- Cross-member under the base of a robot station: it carries the base on two levelling feet and holds a pallet guide at each end.
- Datum: middle of its top face, y along the bar.
- On top: two steel tubes, 120 wide, running across the bar at y = ±145.
- Levelling feet: M16 studs from below at y = ±245.
- Pallet guides: flanges 5 thick on top, M10 screws at y = ±397. Each guide lies on two such bars, 710 apart, and its flange runs up to 395 past the screw. Pallets slide past at y = ±430, and nothing may reach that line.
- Height: top face 38 above the floor; the feet's hubs take the lowest 12.
- Loads: up to 2.1 kN on one foot; a person's 1,000 N on a guide at y = 397.
- Damp hall floor. 600 a year.

The tubes have to become one frame with the bar, so I use weldable S235 plate, laser cut and tapped, then powder coated with the welded base.

A person on the guide is the hard case. At the end of the flange, 395 past the screw, 1,000 N bears on this bar with 1,000 x (710 + 395) / 710 = 1,560 N. This hangs 397 - 245 = 152 outside the foot, which makes 237 N m. At the M16 hole a bar 80 x 15 has 64 x 15² / 6 = 2,400 mm³ left, so 99 MPa, and S235 yields at 235. The foot's own 2.1 kN acts only 40 outside the tube and gives 28 MPa.

The 15 mm also gives the M16 stud nearly one diameter of thread, with no nut welded on, and leaves 11 above the feet's hubs for levelling. The bar is 850 long, so each end stops 5 short of the pallet's line. Corners have a radius of 10, and the cut edges are broken by 0.3, since hands and shoes meet them.

The part in CadQuery (millimetres):

```python
"""Foot bar. The origin is the middle of its underside, z up; the brief's datum, on the top face, lies at z = 15."""

import cadquery as cq

EDGE = 0.3  # break on the cut edges of sheets, plates and tubes that are too large to tumble
BAR_L = 850
BAR_W = 80
BAR_T = 15
LEVELLER_Y, GUIDE_SCREW_Y = 245, 397

r = 10

plate = (
    cq.Workplane("XY")
    .box(BAR_W, BAR_L, BAR_T, centered=(True, True, False))
    .edges("|Z")
    .fillet(r)
    .faces("|Z")
    .edges()
    .chamfer(EDGE)
)

for d, y in ((16, LEVELLER_Y), (10, GUIDE_SCREW_Y)):
    plate = plate.cut(
        cq.Workplane("XY").pushPoints([(0, -y), (0, y)]).circle(d / 2).extrude(BAR_T)
    )

result = plate
```
